Cables pass through the middle of a hollow reducer whose input shaft spins at up to 3,300 rpm. They must never touch it. Design the shield between them.

Datum is the joint face where the reducer's output is screwed to the robot's forearm. On the forearm side there is a recess 66 mm in diameter and 3 mm deep, with a 54 mm bore beyond it. On the reducer side the output has a 55 mm bore down to 5 mm. The spinning shaft has a 56 mm bore from 7 to 86 mm. On its end sits a belt pulley 78 mm in diameter, whose rear face is at 85.5 mm. Behind them the space is free to 103 mm.

Inside run a central tube of 28 mm outside diameter and, beside it, a wire bundle of 8 mm. The tube moves with the forearm, which rolls 190° each way. The wires do so only at their front end: behind the shaft they turn outward to a clip on the robot's elbow, which does not roll. Some grease may be about. One per robot, 400 robots a year.

The central tube and the front end of the wires move with the forearm, so the shield does too, and only the shaft turns round it. The wires twist inside it as the forearm rolls. A flange of 65.8 x 2.85 mm lies in the forearm's recess, and the reducer's face shuts it in. No screws are needed. A flange just as thick as the recess is deep could, with 0.1 mm of error on each, stand 0.2 mm proud and hold the reducer off its joint face. So the flange is made 2.85 ±0.05 mm thick: at worst, 2.9 mm lies in a recess of 2.9 mm, and comes flush. The play that this leaves, 0.3 mm at most, lets the far end swing by 0.4 mm, and the gap there is 1 mm.

The tube is 54 mm outside and 50 mm inside. That leaves 1 mm to the spinning bore and 0.5 mm to the output's, and 11 mm round the central tube for an 8 mm bundle. A thicker wall would take room from one or the other.

It reaches 88 mm from the joint face, 2 mm past the shaft's end, so that wires turning outward meet plastic first. That guards only the rim: the pulley's face lies open beyond it, 2.5 mm further forward, and slack wires could touch it. They must be tied so that they stay behind the 88 mm mark until they are past the pulley and its belt. Both mouths of the bore are chamfered, 1.5 mm at the flange and 1 mm at the far end.

Acetal is slippery for the wires, and a light brush does the shaft no harm. Steady rubbing would melt the tube, as the shaft's bore runs at 9.7 m/s; the 1 mm gap has to prevent it. It is turned from tube.

The model, in FreeCAD:

```python
"""J4 sleeve: the shield in the forearm's roll axis. z = 0 is the floor of the forearm's recess, and z runs toward the reducer, so the joint face is at z = 3."""

import FreeCAD as App
import Part
from FreeCAD import Vector

BORE = 50


def outline(points):
    """A face through the corners, each chamfered by its third number."""
    corners = [Vector(p[0], 0, p[1]) for p in points]
    path = []
    for i, p in enumerate(points):
        corner = corners[i]
        if p[2:]:
            for neighbour in (corners[i - 1], corners[(i + 1) % len(corners)]):
                path.append(corner + (neighbour - corner).normalize() * p[2])
        else:
            path.append(corner)
    return Part.Face(Part.makePolygon(path + path[:1]))


def revolved(profile):
    face = outline([(p[0] / 2, *p[1:]) for p in profile])
    return face.revolve(Vector(0, 0, 0), Vector(0, 0, 1), 360)


SLEEVE_FLANGE = (66, 3)  # diameter and depth of the forearm's recess; the flange in it is 0.2 smaller in diameter
FLANGE_T = 2.85  # +-0.05, so that the flange never stands proud of the recess
J4_SLEEVE = [(BORE, 0, 1.5), (SLEEVE_FLANGE[0] - 0.2, 0, 0.5), (SLEEVE_FLANGE[0] - 0.2, FLANGE_T), (54, FLANGE_T), (54, 91, 0.5), (BORE, 91, 1)]

result = revolved(J4_SLEEVE)
Part.show(result)
```
